This piece gives a wooden balance toy its face, high above a deck. The toy stays upright because its weight hangs below the axle, 22 mm above the deck, so every gram up here counts against it.

- Deck: 2.5 mm thick, slot 16.2 × 2.7 mm. Two 2.3 × 6 mm self-tapping screws with 4.5 mm flanges come from below, 8 mm apart.
- Eyes: two self-adhesive discs, 15 mm across, centres 21 mm apart and 87.6 mm above the deck.
- Top no higher than 98 mm above the deck.
- If the toy tips over, its weight of 1.1 N may push the top forward or back.
- It should look friendly; no sharp outer corners on the head.
- Posted flat, built without glue.
- 100,000 a year.

One flat plywood piece, 2.5 mm thick and laser-cut, makes head, neck and foot with no joint between them, and posts flat.

The eyes span 36 mm, so the head is 39.5 × 19.2 mm, with 1.75 mm beside them and 2.1 above and below. Its corners are rounded to 5.5 mm. To save weight the neck is only 15 mm wide, and a triangular mouth is cut at the chin. About 4.5 mm of wood remains on each side of the mouth.

The neck flares to a 27.5 mm foot, whose shoulders stand on the deck on both sides of a 16 mm tab. Two 1.6 mm slits take the screws, and the tab is 2.4 mm long so that they clamp the deck. The slits leave 12.8 mm of tab. The tipping load gives 1.1 × 97.2 / (12.8 × 2.5² / 6) = 8 MPa there, which is acceptable. The top ends 97.2 mm above the deck.

CAD program (build123d, mm):

```python
"""Head."""

from build123d import *

PLY = 2.5
TAB_L = PLY - 0.1  # ends short of the far face, so that the screw's head clamps the slotted plate
SLIT_W = 1.6
LONG_SCREW = 6
TIP_ROOM = 0.5
FOOT_W, FOOT_H, FOOT_R = 27.5, 9.5, 6
FLARE_W, FLARE_H, FLARE_R = 19, 16, 20
NECK_W, NECK_H, NECK_R = 15, 25.5, 35
CHIN_H, CHIN_R = 78, 2
HEAD_W, HEAD_H, HEAD_R = 39.5, 19.2, 5.5
MOUTH_W, MOUTH_H = 6.7, 5.8
NECK_TAB_W, NECK_SCREW_X = 16, 4
UP = (Align.CENTER, Align.MIN)
DOWN = (Align.CENTER, Align.MAX)


def symmetric_outline(half):
    """An outline that is symmetric about Y, from the corners (x, y, radius) of its right half, bottom to top."""
    corners = half + [(-x, y, r) for x, y, r in reversed(half)]
    with BuildSketch(mode=Mode.PRIVATE) as outline:
        Polygon(*[(x, y) for x, y, _ in corners], align=None)
        for x, y, r in corners:
            if r:
                fillet(outline.vertices().sort_by_distance((x, y, 0))[0], r)
    return outline.sketch


def slit_tab(width, screw, slits=(0,)):
    """A tab that stands out toward -Y from an edge on the X axis, and the slits that its screws bite into."""
    with BuildSketch(mode=Mode.PRIVATE) as tab:
        Rectangle(width, TAB_L, align=DOWN)
    with BuildSketch(mode=Mode.PRIVATE) as slit:
        with Locations(*[(x, -PLY) for x in slits]):
            Rectangle(SLIT_W, screw + TIP_ROOM, align=UP)
    return tab.sketch, slit.sketch


outline = symmetric_outline([
    (FOOT_W / 2, 0, 0), (FOOT_W / 2, FOOT_H, FOOT_R), (FLARE_W / 2, FLARE_H, FLARE_R), (NECK_W / 2, NECK_H, NECK_R),
    (NECK_W / 2, CHIN_H, CHIN_R), (HEAD_W / 2, CHIN_H, HEAD_R), (HEAD_W / 2, CHIN_H + HEAD_H, HEAD_R)])
tab, slits = slit_tab(NECK_TAB_W, LONG_SCREW, (-NECK_SCREW_X, NECK_SCREW_X))
with BuildPart() as head:
    with BuildSketch():
        add([outline, tab])
        add(slits, mode=Mode.SUBTRACT)
        Polygon((0, CHIN_H - MOUTH_H), (MOUTH_W / 2, CHIN_H), (-MOUTH_W / 2, CHIN_H), align=None, mode=Mode.SUBTRACT)
    extrude(amount=PLY)

result = head.part
```
